- The U of a bicycle lock, held at both legs by a crossbar.
- Datum: leg tips, and the midline between the legs.
- Crossbar: two 15 mm holes, 128 mm apart. Its top is at 33.5 mm in the middle.
- Two bolts, 18 wide and 4 thick, come from the midline, with undersides at 22.4 mm. Their noses end 60.5 mm out when locked and 55.3 mm when open. They can rise 0.6 mm.
- A carrying mount on the left leg is clamped by an M5 screw from the inner side, at 61.5 mm. It reaches 26.5 mm inward from the leg's axis.
- A plastic sleeve adds 0.8 mm all round.
- Room inside: 200 mm above the crossbar, and an 80 mm post anywhere.
- Pull of 35 kN, shared by the legs; it may bend but not release. Also 600 mm bolt cutters.
- Whole lock at most 1.7 kg. Rain and road salt.
- 50,000 a year.

Pull and cutters call for a hard bar, and the mass limit keeps it slim. I use 14 mm 42CrMo4 at 53 HRC, 0.76 kg. A 12 mm bar would have only 63% of the bending strength.

The bar is bent soft, milled, hardened and painted. Corners of R48 are 3.4 diameters, and 32 mm of straight crown is left for the bender's clamp. The crown's axis is 273.3 mm above the tips, which leaves 232 mm clear under the sleeve.

Each leg has an inward notch 6 mm high and 4 mm deep. The bolt enters by 3.5 mm, with 0.5 mm to the notch's floor. The notched section keeps 118 mm², so 17.5 kN gives 150 MPa before bending. Square flanks take the bolt, and R1.5 roots ease the stress in hard steel.

A flat 0.6 mm deep stops the mount's screw from sliding. Its R1.5 corners leave it 7.4 mm high at the bar's surface and 5 mm at its floor. Tips chamfered by 1.5 mm find the holes.

The part in CadQuery (millimetres):

```python
"""Shackle. Heights are measured from the underside of the crossbar, 7.5 mm below the leg tips."""

import cadquery as cq

BAR_D, SLEEVE_D = 14, 15.6
LEG_X, CLEAR_LENGTH = 64, 230  # clear height under the sleeve, from 2 mm above the crossbar's middle
CORNER_R = 48  # the crown is straight between its corners, for the bender's clamp
NOTCH_DEPTH, NOTCH_W, ROOT_R, FLAT_DEPTH, FLAT_W, TIP_CHAMFER = 4, 6, 1.5, 0.6, 8, 1.5
ADAPTER_Z = 69
HEIGHT = 41
CAP_PROUD = 1
BODY_H = 32
BODY_WALL = 2.5
BODY_Z = 5
FLOOR_Z, ROOF_Z = BODY_Z + BODY_WALL, BODY_Z + BODY_H - BODY_WALL
BOLT_T = 4
BOLT_PLAY = 0.6
DECK_Z = ROOF_Z - BOLT_T - BOLT_PLAY
CROWN_Z = HEIGHT + 2 * CAP_PROUD + CLEAR_LENGTH + SLEEVE_D / 2
NOTCH_Z = DECK_Z - BOLT_PLAY + NOTCH_W / 2


def shackle_path(left_z, right_z):
    return (
        cq.Workplane("XZ")
        .moveTo(-LEG_X, left_z)
        .lineTo(-LEG_X, CROWN_Z - CORNER_R)
        .tangentArcPoint((-LEG_X + CORNER_R, CROWN_Z), relative=False)
        .lineTo(LEG_X - CORNER_R, CROWN_Z)
        .tangentArcPoint((LEG_X, CROWN_Z - CORNER_R), relative=False)
        .lineTo(LEG_X, right_z)
    )


notches = (
    cq.Workplane("XY")
    .box(2 * (LEG_X - BAR_D / 2 + NOTCH_DEPTH), 2 * BAR_D, NOTCH_W)
    .edges("|Y")
    .fillet(ROOT_R)
    .translate((0, 0, NOTCH_Z))
)
# a flat for the adapter's screw
flat = (
    cq.Workplane("XY")
    .box(BAR_D, 2 * BAR_D, FLAT_W)
    .edges("|Y")
    .fillet(ROOT_R)
    .translate((BAR_D - FLAT_DEPTH - LEG_X, 0, ADAPTER_Z))
)

shackle = (
    cq.Workplane("XY", origin=(-LEG_X, 0, FLOOR_Z))
    .circle(BAR_D / 2)
    .sweep(shackle_path(FLOOR_Z, FLOOR_Z))
    .faces("<Z")
    .edges()
    .chamfer(TIP_CHAMFER)
    .cut(notches)
    .cut(flat)
)

result = shackle
```
